- A wheeled robot's drive arm bolts against the side of a 20 mm thick carrier plate. This part gives the arm a second, lower fixing point.
- Datum: y forward or rearward from the robot's middle, z from the drive axles in its body, which lie 78 mm above the wheels' centres.
- Carrier: underside at z = -40; its ear is 13 mm wide and ends at y = 151. A 5.5 mm hole passes down through it at y = 121, midway across the ear.
- Arm: flat face flush with the ear's outer side, with an M4 thread at y = 131, z = -48, 6 mm deep. The upper fixing is in the ear itself.
- Load: 2,500 N at the M4 screw, in the plane of the arm's face, when the tether hauls the robot back and its four wheels share the pull.
- Wet, gritty, often hosed down.
- 480 a year; the same piece should serve left, right, front and rear.

The lower arm screw lies 8 mm below the carrier. Making the carrier deep enough to hold it would mean milling the whole plate from much thicker stock, so a small bolted block is cheaper.

It is milled from 6061-T6, 38 mm long, 16 mm high and 13 mm wide. The width equals the ear's, so ear and block form one flat seat for the arm. The M4 screw passes right across in a 4.5 mm hole; 2,500 N on 4 × 13 mm is 48 MPa, little for this alloy.

An M5 thread in the top, 11 mm deep, takes the screw that comes down through the carrier. It lies 10 mm along from the cross hole, so the two don't meet.

The lower outer corner has a 12 mm chamfer. Both holes are centred or run right through, so the block has no left or right hand and fits every corner.

CAD program (FreeCAD, mm):

```python
"""End block."""

import FreeCAD as App
import Part
from FreeCAD import Vector

PITCH = {1.6: 0.35, 2: 0.4, 2.5: 0.45, 3: 0.5, 4: 0.7, 5: 0.8, 6: 1, 8: 1.25}
CLEAR = {1.6: 2, 2: 2.4, 3: 3.4, 4: 4.5, 5: 5.5}
CRADLE_HALF = 79
CRADLE_TOP = -20
CRADLE_T = 20
CRADLE_BOTTOM = CRADLE_TOP - CRADLE_T
EAR_X = 66
EAR_END = 151
BLOCK_FROM, BLOCK_HIGH, BLOCK_SCREW_Y = 113, 16, 121
BRACE_SCREWS = [(144, -31.5), (131, -48)]
X = Vector(1, 0, 0)
Z = Vector(0, 0, 1)


def holes(points, way, d, depth):
    return [Part.makeCylinder(d / 2, depth, Vector(*p), way) for p in points]


def tapped(points, way, d, grip):
    """Blind threads for screws that go in by grip: 1.5 pitches of spare thread, and as much of drilled hole beyond."""
    spare = round(1.5 * PITCH[d] + 0.06, 1)
    return holes(points, way, d, grip + spare) + holes(points, way, d - PITCH[d], grip + 2 * spare)


def make_end_block():
    """Under each ear of the carrier, here called cradle; y and z are the brief's, and x = 0 lies midway across the ear."""
    low, half = CRADLE_BOTTOM - BLOCK_HIGH, (CRADLE_HALF - EAR_X) / 2
    points = [(BLOCK_FROM, CRADLE_BOTTOM), (BLOCK_FROM, low), (EAR_END - 12, low), (EAR_END, low + 12), (EAR_END, CRADLE_BOTTOM)]
    profile = Part.makePolygon([Vector(-half, y, z) for y, z in points + points[:1]])
    block = Part.Face(profile).extrude(X * (2 * half))
    tools = holes([(half, *BRACE_SCREWS[1])], X * -1, CLEAR[4], 2 * half)
    tools += tapped([(0, BLOCK_SCREW_Y, CRADLE_BOTTOM)], Z * -1, 5, 10)
    for tool in tools:
        block = block.cut(tool)
    return block.removeSplitter()


result = make_end_block()
Part.show(result)
```
